- Holds a felt disc, 40 mm across and 3 mm thick, over the air inlet in the underside of a vacuum lifter's pad.
- Datum: the roof of a round recess, 72 mm across and 4 mm deep, open downward.
- The felt lies in a 2.5 mm deep pocket above that roof, on the same axis.
- The inlet behind the felt is seven 8 mm holes: one central, six on a 22 mm circle.
- Three M4 threads on a 56 mm circle, each in line with an inlet hole. Their screw heads are 2.2 mm high.
- Nothing may stand below the recess's mouth, where the sheet lies close.
- Air passes both ways, with wet stone dust. The felt is changed from below.
- Needed: 300 a year.

This is a flat cover that must hold the felt, pass air and survive wet grit. I laser-cut it from stainless 304, which needs no coating and no tool.

The recess decides the thickness. With 2.2 mm screw heads in a depth of 4 mm, at most 1.8 mm is left for the plate. At 1.5 mm the heads stay 0.3 mm inside. The plate also presses the 3 mm felt into its 2.5 mm pocket, so the felt can't shift.

A diameter of 70 mm leaves 1 mm of room all round. The seven 8 mm holes repeat the inlet's pattern, so air goes straight through the felt. They total 350 mm², and the 3 mm webs between them support the felt from below. Three 4.5 mm holes take the screws.

CAD program (build123d, mm):

```python
"""Filter plate. z = 0 is its underside; its top, at z = FILTER_T, lies against the recess's roof."""

from build123d import *

CLEAR = {3: 3.4, 4: 4.5, 6: 6.6, 10: 11}  # clearance holes
UP = (Align.CENTER, Align.CENTER, Align.MIN)
INLET_PCD = 22
FILTER_D = 70
FILTER_T = 1.5
FILTER_PCD = 56
FILTER_HOLE = 8
FILTER_HOLES = PolarLocations(FILTER_PCD / 2, 3).locations
INLET_HOLES = [Pos(0, 0), *PolarLocations(INLET_PCD / 2, 6).locations]

with BuildPart() as plate:
    Cylinder(FILTER_D / 2, FILTER_T, align=UP)
    with Locations(INLET_HOLES):
        Hole(FILTER_HOLE / 2)
    with Locations(FILTER_HOLES):
        Hole(CLEAR[4] / 2)

result = plate.part
```
